This is the moving valve body of an air pressure regulator. It shuts upward against a fixed seat, with inlet air around it. Depths are from its closing face.

- Seat lip: 12 to 12.8 mm diameter, biting 0.2 mm into a bonded rubber ring, 15.5 x 8 x 1.5 mm thick.
- Push pin from above: foot 3.03 mm, 5.5 mm long, pressed in, its shoulder at 0. A 1.5 mm hole through it brings outlet pressure, which must reach the poppet's lower end.
- Guide cup: opens at 8.2 mm, floor at 24.2 mm; bore 12.0 mm at the floor, widening by 0.5° a side.
- An O-ring 8.5 x 2 seals poppet to cup.
- Return spring: 6.5 mm outside, standing on the cup's floor, top end at 6 mm.
- Stroke 2.5 mm; up to 16 bar across the O-ring.
- 60,000 a year; friction must stay low.

Guide, groove and pin hole must share one axis, so the poppet is turned from free-cutting brass, with those three cut in one chucking.

The head is 15.5 mm across and 4 mm thick. A step 1.5 mm deep round an 8 mm centre takes the rubber ring, which reaches well past both edges of the lip.

The tail is 11.8 mm, for a sliding fit in the cup. Its bore is close to the seat's size, so with outlet pressure at both ends the supply hardly moves the valve. The tail ends at 16 mm, 8.2 mm above the cup's floor, so the stroke is free.

The O-ring groove is 8.7 mm at the root and 2.6 mm wide, centred at 13 mm. With the cup's taper it squeezes the ring by about 13 %, light enough to keep friction down.

A 7 mm well, 10 mm deep, holds the spring and meets the pin's hole. It leaves 0.85 mm under the groove: 1.6 × 4.35/0.85 = 8 MPa.

The model, in FreeCAD:

```python
"""Poppet. Origin: its top, level with the rubber face."""

import FreeCAD as App
import Part
from FreeCAD import Vector

LEAD_IN = 0.5
SMALL_GROOVE_W = 2
POPPET_D, POPPET_H, POPPET_HEAD, FACE_T, FACE_BORE = 15.5, 16, 4, 1.5, 8
TAIL_D = 11.8
TAIL_RING_AT = 13
TAIL_GROOVE_D = 8.7
TAIL_GROOVE_W = 2.6
WELL_D = 7
WELL_DEPTH = 10
FOOT_D = 3


def section(*corners):
    """A closed outline from corners (radius, height)."""
    points = [Vector(x, 0, z) for x, z in corners]
    return Part.Face(Part.makePolygon(points + points[:1]))


def ring_groove(above, root, below, level, width=SMALL_GROOVE_W):
    """Corners of an O-ring's groove, from top to bottom, between lands of two radii."""
    return [(above, level + width / 2), (root, level + width / 2), (root, level - width / 2), (below, level - width / 2)]


tail = TAIL_D / 2
poppet = section((FOOT_D / 2, 0), (FACE_BORE / 2, 0), (FACE_BORE / 2, -FACE_T), (POPPET_D / 2, -FACE_T), (POPPET_D / 2, LEAD_IN - POPPET_HEAD),
                 (POPPET_D / 2 - LEAD_IN, -POPPET_HEAD), (tail, -POPPET_HEAD), *ring_groove(tail, TAIL_GROOVE_D / 2, tail, -TAIL_RING_AT, TAIL_GROOVE_W),
                 (tail, LEAD_IN - POPPET_H), (tail - LEAD_IN, -POPPET_H), (WELL_D / 2, -POPPET_H), (WELL_D / 2, WELL_DEPTH - POPPET_H),
                 (FOOT_D / 2, WELL_DEPTH - POPPET_H)).revolve(Vector(0, 0, 0), Vector(0, 0, 1), 360)

result = poppet
Part.show(result)
```
